Inside a rotary table's iron head, a round sleeve turns in a 42 mm bore. A bronze half ring in the sleeve's groove stops it sliding out, and your screw pins that half ring to the head.

Measure upward from the head's underside. A seat 19 mm across and 6 mm deep leads to an M10 hole, which breaks into the bore. The bore's lowest point is at 18 mm. The half ring is 3.8 mm thick and has a 7.5 mm hole for you. The sleeve's groove floor comes down to 22 mm and must turn freely. A copper ring, 10 × 13.5 × 1 mm, seals the seat against coolant outside and grease inside.

If someone cuts with the platen clamps slack, the worm pushes the sleeve with 500 N·m / 0.178 m = 2.8 kN, all of it sideways on your tip. It is undone only for repairs, with a screwdriver. One per table, 40 tables a year.

An M10 thread can't enter the half ring's 7.5 mm hole, so this screw is turned from C45 bar with a plain tip, 7.4 mm across.

Lengths follow from the head's underside. The 5 mm thick head and the 1 mm copper ring fill the seat, so the head ends flush. The M10 thread is 12 mm long and stops at 17 mm, 1 mm short of the bore. The tip goes on to 21.6 mm: about 3 mm into the half ring, and 0.4 mm clear of the turning sleeve.

The 2.8 kN shears 43 mm² of tip, or 65 N/mm². It acts about 3 mm beyond the thread, which bends the tip to roughly 210 N/mm². C45 carries that.

The head is 16 mm across, so it covers the copper ring and still drops freely into the seat. Its screwdriver slot is 2 mm wide and 2.5 mm deep. The head is painted.

CAD program (CadQuery, mm):

```python
"""Retaining screw. Its tip holds the bronze half ring.

z = 0 is under the screw's head, 5 mm above the underside of the table's head; the tip points to -z, which is upward in the table.
HEAD_UNDER and SLEEVE_Z are heights from a level 22 mm above that underside.
"""

import math
import cadquery as cq

COARSE = {4: 0.7, 5: 0.8, 6: 1, 8: 1.25, 10: 1.5, 12: 1.75, 16: 2}
RELIEF_PITCHES = 1.6
DRIVER_SLOT_W, DRIVER_SLOT_DEPTH = 2, 2.5
HEAD_UNDER = -22
RETAINER_HEAD_D = 16
PLUG_SEAT_DEPTH = 6
PLUG_RING_T = 1
PLUG_THREAD_L = 12
SLEEVE_Z = 17
RETAINER_GROOVE_R = 17
DOG_D = 7.5


def turn(*corners):
    """Revolves a section of (radius, z) about z."""
    return cq.Workplane("XZ").polyline(corners).close().revolve(360, (0, 0, 0), (0, 1, 0))


def ring(outer, inner, z0, z1, edge=0.5):
    """A turned ring or, with no bore, a rod; its outer edges are broken."""
    r = outer / 2
    return turn((inner / 2, z0), (r - edge, z0), (r, z0 + edge), (r, z1 - edge), (r - edge, z1), (inner / 2, z1))


def driver_slot(z):
    """Across the end face at z."""
    return cq.Workplane("XY", origin=(0, 0, z)).box(20 * DRIVER_SLOT_W, DRIVER_SLOT_W, 2 * DRIVER_SLOT_DEPTH)


def stud(d, shoulder, tip):
    """A threaded end, relieved at its shoulder and chamfered at its tip."""
    step = math.copysign(COARSE[d], tip - shoulder)
    root, relief = d / 2 - 0.8 * COARSE[d], shoulder + RELIEF_PITCHES * step
    return turn((0, shoulder), (root, shoulder), (root, relief), (d / 2, relief + 0.8 * step), (d / 2, tip - 0.8 * step), (root, tip), (0, tip))


head = PLUG_SEAT_DEPTH - PLUG_RING_T
length = SLEEVE_Z - RETAINER_GROOVE_R - HEAD_UNDER - head - 0.4
result = (
    ring(RETAINER_HEAD_D, 0, 0, head)
    .union(stud(10, 0, -PLUG_THREAD_L))
    .union(ring(DOG_D - 0.1, 0, -length, 0, 0.3))
    .cut(driver_slot(head))
)
```
